Keep rain and dust out of a robot joint, IP54, where a plastic cover meets a cast housing. The housing's flat end face runs from Ø118 to Ø150. The cover stops exactly 1 mm above it, because three brass sleeves, Ø4.5 outside and pressed into the cover, stand on the face and take the screw load. They sit on a Ø127 circle, 120° apart. The cover presses with a rim 1.8 wide at the outer edge and with a boss Ø8.8 round each sleeve. It is plastic and must not be bowed by the seal. The depot opens and closes the joint by hand. We use 400 a year.

The gap is fixed at 1 mm, so thickness and softness decide the seal. I choose closed-cell foam 1.5 mm thick. It is squeezed by a third, enough to follow a cast and painted face, yet soft enough not to bow the cover. Closed cells don't soak up water.

It is cut from sheet as one flat ring, Ø118 inside and Ø149.8 outside. The outside stays 0.1 within the housing's edge. A narrow ring under the rim alone would leave the three screws unsealed; this width covers rim and bosses together. Three Ø4.5 holes fit the brass sleeves. These stand out 1 mm under the cover, so the ring is pushed onto them first and goes on with the cover.

The model, in CadQuery:

```python
"""Large gasket."""

import cadquery as cq

GASKET_T = 1.5
LIMITER = {2.5: (2.7, 4, 4.9), 3: (3.2, 4.5, 6)}
PILLAR_ANGLE = 60

od = 150
mouth = 118
cap_screws = (3, 3, 127, 10)

screw, count, pcd, _ = cap_screws

gasket = (
    cq.Workplane("XY")
    .circle((od - 0.2) / 2)
    .circle(mouth / 2)
    .extrude(GASKET_T)
)

gasket_holes = (
    cq.Workplane("XY", origin=(0, 0, -1))
    .polarArray(pcd / 2, PILLAR_ANGLE, 360, count)
    .circle(LIMITER[screw][1] / 2)
    .extrude(GASKET_T + 2)
)

result = gasket.cut(gasket_holes)
```
